Operators put hand keys and small clamps down beside the electrode changer, where a large drip tray catches oil. This part keeps about 2 kg of those tools together and off the oily floor of that tray. It sits in the tray's right rear corner: the rim's inner faces meet there at a right angle, the rear one runs 155 mm to the left, and the rim stands 18 mm above the floor. It must lift out for cleaning without tools, and nothing should stick up past the rim. Make 60 a year.

The job is a shallow loose pan, so I fold it from one blank of 2 mm mild steel and powder coat it against the oil. It measures 150 x 240 mm outside. With 2 mm of clearance to each rim face it drops into the corner and stays within the 155 mm rear rim.

The four walls are 16 mm high, 2 mm below the drip tray's rim, so tools can't roll out and the pan doesn't stand proud. It simply rests on the floor, with no fixings to undo for cleaning.

The walls meet at the corners with only a hairline gap, but the bends stop 5 mm short of each corner, which leaves a hole up to 4 mm high at its foot. The pan's floor lies only 2 mm above the drip tray's, so through an open corner any deeper oil runs in to the tools. I therefore weld each corner shut with filler over its full height, hole included, and grind it flush underneath so that the pan sits flat, before it is coated. The program draws the folded pan without these welds. Oil that drips off the tools stays in the pan until it is lifted out and emptied. Laser cutting, four bends and four short welds need no special tooling.

CAD program (CadQuery, mm):

```python
"""Tool tray."""

import math
import cadquery as cq

SHEET = 2
SEAM = 0.1  # each edge of a welded corner stands back by this
WIDTH, LENGTH, HEIGHT = 150, 240, 16
INNER = SHEET  # bend radii
OUTER = INNER + SHEET


def side(plane, reach, half):
    """A wall and its bend, with the outside of the wall at reach and the tray's corners at half to each way."""
    wall = (
        cq.Workplane(plane)
        .moveTo(reach - SHEET / 2, (OUTER + HEIGHT) / 2)
        .rect(SHEET, HEIGHT - OUTER)
        .extrude(half - SHEET - SEAM, both=True)
    )
    # bends are relieved where they run into a closed corner; the weld, which isn't drawn, fills the hole
    start = reach - OUTER
    diagonal = math.sqrt(0.5)
    bend = (
        cq.Workplane(plane)
        .moveTo(start, 0)
        .threePointArc((start + OUTER * diagonal, OUTER - OUTER * diagonal), (reach, OUTER))
        .lineTo(reach - SHEET, OUTER)
        .threePointArc((start + INNER * diagonal, OUTER - INNER * diagonal), (start, SHEET))
        .close()
        .extrude(half - OUTER - SHEET / 2, both=True)
    )
    return wall.union(bend)


pan = cq.Workplane("XY").box(WIDTH - 2 * OUTER, LENGTH - 2 * OUTER, SHEET, centered=(True, True, False))
for wall in (side("XZ", WIDTH / 2, LENGTH / 2), side("YZ", LENGTH / 2, WIDTH / 2)):
    pan = pan.union(wall).union(wall.rotate((0, 0, 0), (0, 0, 1), 180))

result = pan
```
